- Last wheel of a servo gearbox; turns the output shaft up to 98° each way.
- Its pinion: 9 teeth, module 0.3, 20°, shifted out by 0.45 module, hardened to 60 HRC, 6.0 mm from the shaft's axis.
- A reduction of 31 : 9 is wanted in this mesh.
- The brass output shaft has a knurled seat, 4.54 mm over the knurl and 2.0 mm long, under a shoulder. It is pressed in from above.
- Shaft and wheel are then lowered together over the pinion.
- Room: 9.9 mm across; another wheel turns 2.25 mm below the shoulder.
- Stall torque 0.245 N m, in either direction; about a third of that for long spells.
- 100,000 wanted per year, greased at assembly.

The tooth force is 0.245 N m / 4.65 mm = 53 N. Against so small a pinion that presses the flanks with about 1,750 MPa at the pitch point, far beyond brass, so the wheel is a steel ring of its own: 16MnCr5, turned, reamed, hobbed and case-hardened like its pinion.

Its 31 teeth are shifted in by 0.45 module to suit the pinion at 6.0 mm centres. That also brings the outside down to 9.63 mm, inside the room. The full 2.0 mm of the seat is used as width, and 0.25 mm remains to the wheel below.

The bore is 4.5 mm, so the 4.54 mm brass knurl is crushed into it and carries the torque. A 0.15 mm lead-in on top starts the shaft straight. The lower edge of the teeth is bevelled, because that side meets the pinion first when the stage is lowered.

The part in CadQuery (millimetres):

```python
"""Output gear."""

import math
import cadquery as cq

LEAD_IN, SMALL_LEAD_IN = 0.3, 0.15  # the teeth's bevel goes 0.3 in and 0.15 up; the bore's lead-in is 0.15 each way
PRESSURE_ANGLE, SHIFT = 20, 0.45
WHEEL_THINNING = 0.04
MODULE, COUNT = 0.3, 31
OUTPUT_W = 2.0
OUTPUT_BORE = 4.5

shift = -SHIFT
tip_r = MODULE * (COUNT + 2 + 2 * shift) / 2
root_r = MODULE * (COUNT - 2.5 + 2 * shift) / 2


def tooth_gaps(length):
    """The round-bottomed gaps between the teeth of an involute gear, with a tooth on +x."""
    angle = math.radians(PRESSURE_ANGLE)
    pitch_r = MODULE * COUNT / 2
    base_r = pitch_r * math.cos(angle)
    foot_r = root_r + 0.2 * MODULE
    tooth = MODULE * (math.pi / 2 + 2 * shift * math.tan(angle)) - WHEEL_THINNING

    def flank(r, side):
        roll = math.acos(min(base_r / r, 1))
        half_tooth = tooth / (2 * pitch_r) + (math.tan(angle) - angle) - (math.tan(roll) - roll)
        half_gap = math.pi / COUNT - half_tooth
        return r * math.cos(half_gap), side * r * math.sin(half_gap)

    radii = [base_r + (tip_r + 0.01 - base_r) * (k / 4) ** 1.5 for k in range(5)]
    gap = (
        cq.Workplane("XY")
        .moveTo(*flank(foot_r, -1))
        .lineTo(*flank(base_r, -1))
        .spline([flank(r, -1) for r in radii[1:]], includeCurrent=True)
        .lineTo(tip_r + MODULE, 0)
        .lineTo(*flank(radii[-1], 1))
        .spline([flank(r, 1) for r in radii[-2::-1]], includeCurrent=True)
        .lineTo(*flank(foot_r, 1))
        .threePointArc((root_r, 0), flank(foot_r, -1))
        .close()
        .extrude(length)
        .val()
    )
    return (
        cq.Workplane("XY")
        .polarArray(0, 180 / COUNT, 360, COUNT)
        .eachpoint(lambda loc: gap.moved(loc))
    )


bore_r = OUTPUT_BORE / 2
blank = (
    cq.Workplane("XZ")
    .polyline([
        (bore_r, 0),
        (tip_r - LEAD_IN, 0),
        (tip_r, SMALL_LEAD_IN),
        (tip_r, OUTPUT_W),
        (bore_r + SMALL_LEAD_IN, OUTPUT_W),
        (bore_r, OUTPUT_W - SMALL_LEAD_IN),
    ])
    .close()
    .revolve(360, (0, 0, 0), (0, 1, 0))
)

result = blank.cut(tooth_gaps(OUTPUT_W))
```
